- Closes a valve actuator's gearbox and carries its motor and drive module. IP54.
- Origin: stem axis; heights from the gear base's underside.
- Base: rim at 23, x −116 to 53. Half-width is 34, then 51 from x −66 to 44, narrowing to 22 at x 53, with ears to radius 70 at y ±56, from x −31 to 26. A lip, 2.55 mm inside the outline, rises 3 mm.
- Fixing points: M6 posts at y ±56, tops at 39; 3.5 mm tapping screws from below at x −108, y −13 and 2.
- Module and motor stand at 35. Module screws: x −109 and −55, y ±24. Motor: (−81.8, −8.8), 15 mm spigot, two M3 at 15° and 195° on a 25 mm circle.
- Release pin: 4.9 mm, at (−87.2, 11.5); its clip must stop at 30.05.
- Hand shaft: (−22.9, −26.8), 9 mm nose up to 100.3, 1.5 mm O-ring in a 7 mm groove at 92.8. Its key swings over the module, 81.5 high.
- The spindle rises to 60.
- 3,000 yearly.

One part has to seal the gears, seat the motor and guide two shafts at very different heights. I mould it in PC-ABS: at 3,000 a year the mould pays, because it forms bosses, wells and bearings in one shot. Walls are 2.4 mm with 1° of draft.

The roof is stepped. A deck at 35 keeps motor and module low. Only a tower goes to 99.5, which lifts the key socket almost 19 mm above the module and leaves room for the spindle.

Over each M6 post a well goes down to a floor 3 mm thick. Its 9 mm hole takes a steel sleeve as long as the floor is thick, so the screw's force does not make the plastic creep.

At the rim, a 1 mm skirt hides a recess 1.4 mm high. It squeezes a 2 mm sponge cord by 30%. The wall clears the base's lip by 0.15 mm, which locates the cover.

The release pin's boss ends at 30.05 and so forms its stop. The hand shaft's bore flares at its mouth, to lead the O-ring in as the cover goes down.

CAD program (build123d, mm):

```python
"""Gear cover. From the seam up. The drive module stands on its deck, the spindle rises into its tower."""

import math
from functools import cache
from build123d import *

def tan(degrees):
    return math.tan(math.radians(degrees))


def polar(radius, degrees, centre=(0, 0)):
    return centre[0] + radius * math.cos(math.radians(degrees)), centre[1] + radius * math.sin(math.radians(degrees))


COLUMN_Y = 56
SEAM = 23
DRAFT = 1.5
SHELL = 2.4
DECK_X, DECK_Y, DECK_TOP = -116, 34, 35
STEP_X, STEP_Y, WING_X, WING_TOP = -66, 51, -42, 55.5
EAR_X, EAR_R, EAR_TOP, WELL_D = (-31, 26), 70, 63, 17
TERRACE_R = 0.8  # the blend at the foot of each terrace
INSIDE_R = SHELL / 2  # inside the cover, where walls meet the ceiling
WELL_BOSS, SLEEVE_D, SLEEVE_H = 39, 9, 3  # a steel sleeve in each well's floor takes the screw's force
NOSE, NOSE_TOP = [(44, STEP_Y), (53, 22)], 57.5
TOWER, TOWER_TOP, BEVEL_Y, BEVEL = [(-32.5, 39.5), (29.5, 39.5), (33.5, 26)], 99.5, 24, 9
SKIRT = 1
SPONGE_GAP = 1.4
COVER_SCREWS = [(-108, y) for y in (-13, 2)]
MODULE = 0.8
PINION = 16
WHEEL = 50
OUTPUT = 72
FIRST_MODULE = 0.5
MOTOR_PINION = 17
FIRST_WHEEL = 67
FIRST_WHEEL_W = 3
FIRST_PINION_W = 8
TRAIN_ANGLE, HAND_ANGLE, MOTOR_ANGLE = 172.5, 229.5, 285
THIRD_AT = polar(MODULE * (OUTPUT + PINION) / 2, TRAIN_ANGLE)
SECOND_AT = polar(MODULE * (WHEEL + PINION) / 2, TRAIN_ANGLE, THIRD_AT)
FIRST_AT = polar(MODULE * (WHEEL + PINION) / 2, TRAIN_ANGLE, SECOND_AT)
MOTOR_AT = polar(FIRST_MODULE * (FIRST_WHEEL + MOTOR_PINION) / 2, MOTOR_ANGLE, FIRST_AT)
HAND_AT = polar(MODULE * (OUTPUT + PINION) / 2, HAND_ANGLE)
FIRST_Z = 18.3
FLOAT = 0.3
HAND_NOSE_D = 9
HAND_PAD = 0.8
HAND_BOSS_L = 11.4
PIN_D = 4.9
E_T = 0.6
MOTOR_SPIGOT = 15
MOTOR_CIRCLE = 25
MOTOR_SCREWS = [polar(MOTOR_CIRCLE / 2, MOTOR_ANGLE + a) for a in (-90, 90)]
MODULE_SCREWS = [(x, y) for x in (-109, -55) for y in (-24, 24)]
POST_D, SCREW_HOLE, SCREW_PILOT = 7.5, 3.9, 2.8
MOTOR_PINION_Z = FIRST_Z + FIRST_PINION_W
FIRST_TOP = MOTOR_PINION_Z + FIRST_WHEEL_W
CLIP_SEATS = (FIRST_Z - FLOAT / 2 - E_T, FIRST_TOP + FLOAT / 2)


def outline(points):
    """A face through the corners (x, y), or (x, y, radius) where one is rounded."""
    with BuildSketch() as face:
        with BuildLine():
            Polyline([p[:2] for p in points], close=True)
        make_face()
        for x, y, radius in (p for p in points if len(p) == 3):
            fillet(face.vertices().sort_by_distance((x, y, 0))[0], radius)
    return face.sketch


def turned(points):
    """The solid of revolution about z of a profile (radius, z)."""
    with BuildPart() as part:
        with BuildSketch(Plane.XZ):
            add(outline(points))
        revolve(axis=Axis.Z)
    return part.part


def post(d, root, tip, draft=1):
    """A drafted pin about z, d across at its tip."""
    return turned([(0, tip), (d / 2, tip), (d / 2 + abs(tip - root) * tan(draft), root), (0, root)])


def drafted(plan, root, tip, edge=0, draft=DRAFT):
    """A plan drawn from height root to height tip, narrowing, with the far edge rounded."""
    with BuildPart() as part:
        extrude(plan, abs(tip - root), taper=draft)
        if (part.part.center().Z > 0) != (tip > root):
            mirror(about=Plane.XY, mode=Mode.REPLACE)
        if edge:
            fillet(part.edges().group_by(Axis.Z)[-1 if tip > root else 0], edge)
    return part.part.translate((0, 0, root))


def both_sides(half):
    return half + [(x, -y, *rest) for x, y, *rest in reversed(half)]


def slab(x0, x1, y, radius=3):
    return outline(both_sides([(x0, y, radius), (x1, y, radius)]))


def web(width, y0, y1, root, tip, draft=DRAFT):
    """A drafted wall on x = 0, from y0 to y1."""
    return drafted(slab(-width / 2, width / 2, abs(y1 - y0) / 2, 1), root, tip, draft=draft).moved(Pos(0, (y0 + y1) / 2))


def inset(plan, by, corner=1.6):
    """A plan made smaller all round; its corners keep a radius."""
    with BuildSketch() as face:
        add(plan)
        offset(amount=-by - corner)
        offset(amount=corner)
    return face.sketch


def ear_plan():
    with BuildSketch() as ear:
        Circle(EAR_R)
        add(slab(*EAR_X, 2 * EAR_R), mode=Mode.INTERSECT)
        fillet(ear.vertices(), 3)
    return ear.sketch


@cache
def cover_blocks():
    """The plans of the gear cover's terraces at the seam, each with its top."""
    return [(slab(DECK_X, 0, DECK_Y), DECK_TOP), (slab(STEP_X, 0, STEP_Y), DECK_TOP), (slab(WING_X, 0, STEP_Y), WING_TOP), (ear_plan(), EAR_TOP),
            (outline(both_sides([(-10, STEP_Y, 3), *[(*p, 4) for p in NOSE]])), NOSE_TOP), (outline(both_sides([(*p, 3) for p in TOWER])), TOWER_TOP)]


def at_seam(by, root, tip, draft=DRAFT):
    """The outline of the seam, set in by so much and drawn from root to tip."""
    with BuildPart() as part:
        for plan, _ in cover_blocks():
            add(drafted(inset(plan, by), root, tip, draft=draft))
    return part.part


def terraces(wall=0):
    """The cover's outside, or the room within its wall; the top of the tower is bevelled to both sides."""
    top, side, blocks = TOWER_TOP - SEAM - wall, 2 * EAR_R, []
    roof = [(side, 0), (side, top - (side - BEVEL_Y) * tan(BEVEL)), (BEVEL_Y, top)]
    for plan, height in cover_blocks():
        with BuildPart() as block:
            add(drafted(inset(plan, wall, 3 if height == TOWER_TOP else 2) if wall else plan, 0, height - SEAM - wall, draft=1))
            with BuildSketch(Plane.YZ):
                add(outline(roof + [(-y, z) for y, z in reversed(roof)]))
            extrude(amount=side, both=True, mode=Mode.INTERSECT)
            tops = block.faces().filter_by(lambda face: face.normal_at().Z > 0.9)
            fillet([e for e in tops.edges() if tops.edges().count(e) == 1], INSIDE_R if wall else 1.2)
        blocks.append(block.part)
    return blocks


def cover_wells(wall=0):
    """The two screw wells over the base's M6 posts, or the bosses round them, which blend into the ceiling."""
    r, floor, ceiling = (WELL_D - 0.5) / 2 + wall, WELL_BOSS - SEAM, EAR_TOP - SEAM - wall
    root, brim = r + (ceiling - floor) * tan(1), r + wall - 0.5
    well = turned([(0, floor), (r, floor), (root, ceiling, INSIDE_R), (brim, ceiling), (brim, ceiling + 1), (0, ceiling + 1)]) if wall else post(2 * r, ceiling, floor + SLEEVE_H)
    return [Pos(0, y) * well for y in (-COLUMN_Y, COLUMN_Y)]


deck, top, mouth = DECK_TOP - SEAM, TOWER_TOP - SEAM, TOWER_TOP - SEAM + HAND_PAD - HAND_BOSS_L
with BuildPart() as cover:
    add(terraces())
    with Locations(HAND_AT):
        add(post(20, WING_TOP - SEAM - 1, top + HAND_PAD))
    fillet([e for e in cover.edges().filter_by_position(Axis.Z, 0, top - 10) if e.is_interior], TERRACE_R)
    add([*terraces(SHELL), at_seam(SKIRT, 0, SPONGE_GAP)], mode=Mode.SUBTRACT)
    add(cover_wells(SHELL))
    for way in (-1, 1):
        add(web(13, way * COLUMN_Y, way * (EAR_R - 1.8), EAR_TOP - SEAM - 1, WELL_BOSS - SEAM, draft=0.6))
    add(cover_wells(), mode=Mode.SUBTRACT)
    with Locations(*COVER_SCREWS):
        add(post(POST_D, deck - 1, 0))
        add(post(SCREW_PILOT, 0, deck - 1.6, 0.5), mode=Mode.SUBTRACT)
    with Locations(FIRST_AT):
        add(post(9, deck - 1, CLIP_SEATS[1] + E_T - SEAM))
        Hole(PIN_D / 2 + 0.1)
    with Locations(HAND_AT):
        add(post(HAND_NOSE_D + 4, top - 1, mouth))
        add([post(HAND_NOSE_D + 0.25, mouth, top + HAND_PAD, 0.55), post(HAND_NOSE_D, mouth, mouth + 1.9, 30)], mode=Mode.SUBTRACT)  # with a lead-in for the seal
    with Locations((0, 0, top + 9.3)):
        Sphere(10, mode=Mode.SUBTRACT)
    with GridLocations(0, 2 * COLUMN_Y, 1, 2):
        Hole(SLEEVE_D / 2)
    with Locations(*MODULE_SCREWS):
        Hole(SCREW_HOLE / 2)
    with Locations(MOTOR_AT):
        Hole(MOTOR_SPIGOT / 2 + 0.05)
        with Locations(*MOTOR_SCREWS):
            Hole(1.7)

result = cover.part
```
